A driven wheel of a mobile platform needs its own shaft, so that the gearbox carries only torque. Twenty are needed a year.

Positions run outward from the coupling's inner end:
- Coupling hub, 14 mm bore with a 5 mm keyway: 0 to 18.5.
- Two 6202 bearings (15 × 35 × 11): 27 to 38, and 56.9 to 67.9. They share one housing bore, where a lip at the inner end and a shimmed cap at the outer end hold the outer rings. The inner rings must be fixed on the shaft.
- Loose spacer ring: 67.9 to 81.5.
- Wheel hub, 15 mm bore with a 5 mm keyway: 81.5 to 126.5. It comes off for service, outward.
- Wheel centre: 120.

Loads at the tread, 101.6 mm from the axis: 350 N upward and 120 N of side thrust. Torque is 7 N m rated and 12 at peak, at up to 120 rpm, in both directions. The air is dry.

The wheel overhangs the outboard bearing by 57.6 mm. Bending there is 350 × 57.6 + 120 × 101.6 ≈ 32,400 N mm. On 15 mm diameter that makes about 100 MPa, reversing with each turn, which C45 bears without hardening.

A 20 mm shoulder stands between the bearings, and each inner ring is pressed against it from its own end. The two bearing seats are 15.01 mm. The land before the inboard seat is only 14.9 mm and the wheel's seat 14.985 mm, so a ring slides until its own seat. Undercuts let it sit square. A circlip groove keeps the inboard ring. An M6 thread in the outer end clamps hub, spacer and outboard ring together, and the shaft ends 1 mm short of the hub's seat so that the clamp closes.

It is turned from both ends. Keyways 32 and 20 mm long are milled, the four seats ground, and the steel blackened against rust. Grinding the seats true to each other takes a centre in both ends, and with a plain thread only the inner end would have one. So the mouth of the M6 thread has a 60° countersink, 8 mm across.

The model, in FreeCAD:

```python
"""Wheel shaft. Along z, with z the radius from the middle of the robot; the coupling's inner end lies at z = 211, and the keyways face +x."""

import FreeCAD as App
import Part
from FreeCAD import Vector
from math import radians, tan

LEAD_IN, SEAT_LEAD_IN = 0.5, 0.3
PITCH = {3: 0.5, 4: 0.7, 5: 0.8, 6: 1, 8: 1.25}
CORE_HOLE = {4: 3.3, 5: 4.2, 6: 5, 8: 6.8}
WHEEL_AT = 331
HUB_L = 72
SPIGOT_H = 2.5
HUB_SEAT_L = 45
HUB_INNER = WHEEL_AT - HUB_L / 2 - SPIGOT_H
WHEEL_BEARING = (15, 35, 11)  # 6202
SHAFT_START, SHAFT_D, SHOULDER_D, STUB_D, STUB_L = 211, 15, 20, 14, 22
SHAFT_END = HUB_INNER + HUB_SEAT_L - 1
CLIP_GROOVE_D, CLIP_GROOVE_W = 14.3, 1.1  # DIN 471, 15 x 1
CLIP_LAND_D, UNDERCUT_D, UNDERCUT_W = 14.9, 14.6, 1.1  # a bearing slides over the land, and is pressed on its own seat only
KEY_W = 5
KEY_DEPTH = 3
WHEEL_KEY_L, WHEEL_KEY_AT, STUB_KEY_L, STUB_KEY_AT = 32, 315, 20, 222.5
SHAFT_THREAD, CENTRE_HOLE = 16, 2.5
THREAD_CENTRE_D = 8  # 60° countersink in the thread's mouth, the outer centre for grinding
HOUSING_AT = 234
HOUSING_L = 46
HOUSING_LIP = 4
HOUSING_END = HOUSING_AT + HOUSING_L
SHIM, SHAFT_FLOAT = (28, 34.8, 1), 0.1  # the shim under the cap is picked, 0.8 to 1.5 thick, to leave the outer rings this float at most
BEARING_AT = (HOUSING_AT + HOUSING_LIP, HOUSING_END - SHIM[2] - SHAFT_FLOAT - WHEEL_BEARING[2])
SHOULDER = (BEARING_AT[0] + WHEEL_BEARING[2], BEARING_AT[1])  # each inner ring is pressed against it from its own end of the shaft
SPACER_AT = BEARING_AT[1] + WHEEL_BEARING[2]


def tapped(part, size, depth, mouth):
    """A blind thread, with the core hole three pitches deeper."""
    down = Vector(0, 0, -1)
    part = part.cut(Part.makeCylinder(size / 2, depth, mouth, down))
    return part.cut(Part.makeCylinder(CORE_HOLE[size] / 2, depth + 3 * PITCH[size], mouth, down))


def round_edges(part, *diameters):
    """The circular edges of these diameters."""
    return [e for e in part.Edges if isinstance(e.Curve, Part.Circle) and any(abs(2 * e.Curve.Radius - d) < 1e-4 for d in diameters)]


def keyway(at, length, d):
    x, r = d / 2 - KEY_DEPTH, KEY_W / 2
    low, high = at - length / 2 + r, at + length / 2 - r
    outline = Part.Wire([
        Part.LineSegment(Vector(x, r, low), Vector(x, r, high)).toShape(),
        Part.Arc(Vector(x, r, high), Vector(x, 0, high + r), Vector(x, -r, high)).toShape(),
        Part.LineSegment(Vector(x, -r, high), Vector(x, -r, low)).toShape(),
        Part.Arc(Vector(x, -r, low), Vector(x, 0, low - r), Vector(x, r, low)).toShape(),
    ])
    return Part.Face(outline).extrude(Vector(KEY_W, 0, 0))


JOURNAL_D, WHEEL_SEAT_D, STUB_FIT = SHAFT_D + 0.01, SHAFT_D - 0.015, STUB_D - 0.01  # k6; g6, over which the outboard bearing slides; h6
SHAFT_KEYS = [(WHEEL_KEY_AT, WHEEL_KEY_L, SHAFT_D), (STUB_KEY_AT, STUB_KEY_L, STUB_D)]

steps = [(STUB_FIT, SHAFT_START), (CLIP_LAND_D, SHAFT_START + STUB_L), (CLIP_GROOVE_D, BEARING_AT[0] - CLIP_GROOVE_W), (JOURNAL_D, BEARING_AT[0]),
         (UNDERCUT_D, SHOULDER[0] - UNDERCUT_W), (SHOULDER_D, SHOULDER[0]), (UNDERCUT_D, SHOULDER[1]), (JOURNAL_D, SHOULDER[1] + UNDERCUT_W),
         (WHEEL_SEAT_D, SPACER_AT), (0, SHAFT_END)]
cylinders = [Part.makeCylinder(d / 2, end - start, Vector(0, 0, start)) for (d, start), (_, end) in zip(steps, steps[1:])]
shaft = cylinders[0].multiFuse(cylinders[1:]).removeSplitter()

ends = [e for e in shaft.Edges if min(abs(e.CenterOfMass.z - SHAFT_START), abs(e.CenterOfMass.z - SHAFT_END)) < 1e-4]
shaft = shaft.makeChamfer(LEAD_IN, ends)
shaft = shaft.makeChamfer(SEAT_LEAD_IN, [min(round_edges(shaft, CLIP_LAND_D), key=lambda e: e.CenterOfMass.z)])

shaft = shaft.cut(Part.makeCone(CENTRE_HOLE * tan(radians(30)), 0, CENTRE_HOLE, Vector(0, 0, SHAFT_START)))
for at, length, d in SHAFT_KEYS:
    shaft = shaft.cut(keyway(at, length, d))

mouth = Vector(0, 0, SHAFT_END)
shaft = tapped(shaft, 6, SHAFT_THREAD, mouth)
shaft = shaft.cut(Part.makeCone(THREAD_CENTRE_D / 2, 0, THREAD_CENTRE_D / 2 / tan(radians(30)), mouth, Vector(0, 0, -1)))

result = shaft.removeSplitter()
Part.show(result)
```
